To turn at its rated 1,460 rpm at 11 kW on a four-pole, 50 Hz field, and at no less than 1,452 rpm with the usual 20% tolerance on slip, an induction rotor needs a closed electrical cage that also stirs the air inside the sealed motor. Its laminated steel core is 169 mm across and 160 mm long, with 46 closed slots between radii of 51 and 84 mm, each 119 mm² in section and skewed by 10 degrees, one stator slot, over the length. Beyond the core's ends, the shaft has a 59 mm collar on one side; on the other, fixed bolt heads stand 29 mm away at about 60 mm radius, and a fixed neck up to 78 mm across comes within 22 mm. The rotor must be balanced after assembly, and 6,000 are made a year.

Bars and rings must be one piece of metal without joints, so I die cast the cage straight into the core. A380 casts well but conducts less than half as well as pure aluminium. Bars of 119 mm² make up for that: I estimate 350 W of loss, so slip is 350 / 11,350 = 3.1%, or 1,454 rpm. That is only 2 rpm above the limit, which a loss of 364 W would reach, and is still to be tested.

With four poles and 46 bars, a ring carries 3.7 times the current of a bar. The rings are 8 mm thick between radii of 33 and 84.2 mm, about 405 mm² or 3.4 bars, so their current density is only some 8% above that of the bars. Their 66 mm bore clears the shaft's collar by 3.5 mm.

Each ring has 13 radial blades, which stir the air in either direction. They are 17 mm high, so they end 25 mm from the core and pass the bolt heads by about 4 mm. They are drafted 2 degrees, and the metal enters through their tips at one end.

Between the blades stand 13 pegs, onto which balancing washers are staked.

CAD program (CadQuery, mm):

```python
"""Cage, about the z axis; z = 0 is the middle of the core, whose ends lie at -80 and 80."""

import cadquery as cq

CORE_L = 160
BARS, BAR_R, BAR_W, SKEW = 46, (51, 84), (1.5, 5.7), 10
RING_R, RING_T, WAFTERS, WAFTER_R, WAFTER_H = (33, 84.2), 8, 13, 69, 17


def rotor_bars():
    """The bars, skewed by one stator slot."""
    (inner, outer), (narrow, wide) = BAR_R, BAR_W
    bar = (
        cq.Workplane("XY", origin=(0, 0, -CORE_L / 2))
        .polyline([
            (inner, -narrow / 2),
            (outer - 2.5, -wide / 2),
            (outer, -1),
            (outer, 1),
            (outer - 2.5, wide / 2),
            (inner, narrow / 2),
        ])
        .close()
        .twistExtrude(CORE_L, SKEW)
        .val()
    )
    return (
        cq.Workplane("XY")
        .polarArray(0, 0, 360, BARS)
        .eachpoint(lambda place: bar.moved(place), True)
    )


def cage_end():
    """An end ring with its stirring blades and balancing pegs, on z = 0."""
    inner, outer = RING_R
    ring = (
        cq.Workplane("XZ")
        .polyline([(inner, 0), (outer, 0), (outer - 0.3, RING_T), (inner + 0.5, RING_T)])
        .close()
        .revolve(360, (0, 0, 0), (0, 1, 0))
        .faces(">Z")
        .edges()
        .fillet(1)
    )
    wafters = (
        cq.Workplane("XY", origin=(0, 0, RING_T))
        .polarArray(WAFTER_R, 0, 360, WAFTERS)
        .slot2D(22, 4.4)
        .extrude(WAFTER_H, taper=2)
    )
    peg = cq.Solid.makeCone(3, 2.5, 9)
    pegs = (
        cq.Workplane("XY", origin=(0, 0, RING_T))
        .polarArray(WAFTER_R, 180 / WAFTERS, 360, WAFTERS)
        .eachpoint(lambda place: peg.moved(place), True)
    )
    return ring.union(wafters).union(pegs)


end = cage_end().translate((0, 0, CORE_L / 2))
cage = end.union(end.rotate((0, 0, 0), (1, 0, 0), 180)).union(rotor_bars())

result = cage
```
